- Stiffens the push handle of a doll's pram and ties its two arms together.
- Measured from the handle's middle: the arms' inner faces are at 151.5 mm on either side.
- Each arm ends in a flat 2 mm thick with a 6.6 mm hole. Outside it go a 1.6 mm washer and an M6 dome nut, threaded 7.2 mm deep.
- A soft plastic grip, 22 mm across, is moulded round it over nearly the whole length between the arms.
- A child may lean on the middle with 90 N.
- The handle sits high and far back, so weight here counts against the pram's balance.
- Quantity: 2,000 a year.

A solid bar with a stud at each end needs no separate screws, and its shoulders set the distance between the arms.

With 90 N in the middle of 303 mm, the bending moment is 6.8 N·m. A 12 mm bar has a section modulus of 170 mm³, so it sees 40 MPa. That is low for 6061-T6 aluminium, and the bar weighs 94 g where steel would weigh 270. Twelve millimetres also leaves 5 mm of plastic all round for a soft grip.

The studs are M6 and 10 mm long. The flat and washer take 3.6 mm, so 6.4 mm enters the nut and doesn't touch its bottom. The thread starts 1.8 mm from the shoulder, inside the arm's 2 mm flat, so the nut never reaches the run-out. Both ends are turned alike, with 0.7 mm chamfers.

The part in CadQuery (millimetres):

```python
"""Grip core."""

import cadquery as cq

WASHERS = {4: (4.3, 9, 0.8), 5: (5.3, 10, 1), 6: (6.4, 12, 1.6), 8: (8.4, 16, 1.6)}  # ISO 7089: bore, outside, thickness
END_CHAMFER = 0.7
NUT_Y = 150.5
ARM_Y = NUT_Y + WASHERS[5][2]
CORE_D = 12
CORE_STUD = 10


def shaft(core, stud):
    """A turned rod, alike at both ends: diameters and lengths from its middle."""
    return (
        cq.Workplane("XY")
        .circle(core[0] / 2)
        .extrude(core[1])
        .faces(">Z")
        .workplane()
        .circle(stud[0] / 2)
        .extrude(stud[1])
        .faces(">Z")
        .edges()
        .chamfer(END_CHAMFER)
        .mirror("XY", union=True)
    )


result = shaft((CORE_D, ARM_Y), (6, CORE_STUD))
```
